Please design the shaft of an outrunner drone motor. Heights are from the motor's mounting face, propeller upward.

- **Bearings:** 12 mm bore, at 4 to 10 and 24 to 30. A loose spacer between them and a 1 mm shim above pass on the clamp force.
- **Retaining disc:** its pilot fills the lower bore up to 5. An M5 screw comes through it from below, ends at 13.6 and pulls 3 kN.
- **Rotor cap:** aluminium, 12 H6 bore from 31 to 41.9 with a 0.4 mm chamfer at its top, then a 16 mm counterbore up to the propeller seat at 44.
- **Propeller:** 10 mm bore, hub up to 7 mm thick, with a clamping plate of 10.2 mm bore above it. The shaft centres both.

The propeller bolts to the cap, so no drive torque passes through the shaft. It carries 160 N upward from the cap, and tilting loads. Rain falls on its top end and must not reach the screw. 6,000 a year.

The cap pulls upward, so the shaft is pressed in from above and holds the cap under a collar, 15.5 mm across and 1.6 mm thick. The screw's 3 kN on the collar's 60 mm² is 50 MPa, which the aluminium stands. The collar ends 0.5 mm below the propeller seat, so the propeller rests on the cap alone.

The material is 420 stainless for rain and hard journals. The piece is turned, drilled and tapped soft, then its skin is hardened. Journal and cap seat are ground in one holding, which keeps the rotor true.

The journal is 11.99 mm, a sliding fit in the bearings. The cap seat is 12.04 mm, at least 0.021 mm tight. A 0.5 mm radius relieves the corner under the collar.

The tapped hole is blind, so no water comes through from the top. The 9.95 mm spigot stands 9 mm above the seat: it passes a 7 mm hub and still centres the plate.

The part in CadQuery (millimetres):

```python
"""Shaft. Pressed into the cap from above, so that the propeller's pull bears on its collar."""

import math

import cadquery as cq

LEAD_IN = 0.4  # chamfer at the mouth of every fit
BEARING_BORE = 12
BEARING_W = 6
UPPER_BEARING_Z = 24
SHIM_Z = UPPER_BEARING_Z + BEARING_W
SHIM_T = 1
CAP_HUB_Z = SHIM_Z + SHIM_T
PROP_SEAT_Z = 44
SHAFT_Z, JOURNAL_D, SHAFT_SEAT_D = 5.8, BEARING_BORE - 0.01, BEARING_BORE + 0.04
COLLAR_D = 15.5
COLLAR_Z = PROP_SEAT_Z - 2.1
COLLAR_T = 1.6
PROP_BORE, PROP_HUB_T = 10, 7  # bore and thickest hub of the propeller
SPIGOT_D, SHAFT_TOP_Z = PROP_BORE - 0.05, PROP_SEAT_Z + PROP_HUB_T + 2  # it passes the hub and centres the plate
SHAFT_TAPPED, SHAFT_DRILLED = 11, 14
SHAFT_FILLET = 0.5  # the relief under the collar has this radius too
RELIEF_D = SHAFT_SEAT_D - 2 * SHAFT_FILLET
SCREW_D = 5
SCREW_PITCH = 0.8


r, collar_top = SHAFT_FILLET, COLLAR_Z + COLLAR_T
arc_mid = r * (1 - math.sqrt(0.5))  # from the fillet's corner to the middle of its arc, along each axis

shaft = (
    cq.Workplane("XZ")
    .moveTo(0, SHAFT_Z)
    .lineTo(JOURNAL_D / 2 - LEAD_IN, SHAFT_Z)
    .lineTo(JOURNAL_D / 2, SHAFT_Z + LEAD_IN)
    .lineTo(JOURNAL_D / 2, CAP_HUB_Z)
    .lineTo(SHAFT_SEAT_D / 2, CAP_HUB_Z + LEAD_IN)
    .lineTo(SHAFT_SEAT_D / 2, COLLAR_Z - 2 * r)
    .threePointArc((RELIEF_D / 2, COLLAR_Z - r), (SHAFT_SEAT_D / 2, COLLAR_Z))
    .lineTo(COLLAR_D / 2, COLLAR_Z)
    .lineTo(COLLAR_D / 2, collar_top)
    .lineTo(SPIGOT_D / 2 + r, collar_top)
    .threePointArc((SPIGOT_D / 2 + arc_mid, collar_top + arc_mid), (SPIGOT_D / 2, collar_top + r))
    .lineTo(SPIGOT_D / 2, SHAFT_TOP_Z - LEAD_IN)
    .lineTo(SPIGOT_D / 2 - LEAD_IN, SHAFT_TOP_Z)
    .lineTo(0, SHAFT_TOP_Z)
    .close()
    .revolve(360, (0, 0, 0), (0, 1, 0))
)
shaft = shaft.faces("<Z").workplane().hole(SCREW_D - SCREW_PITCH, SHAFT_DRILLED)
shaft = shaft.faces("<Z").workplane().hole(SCREW_D, SHAFT_TAPPED)

result = shaft
```
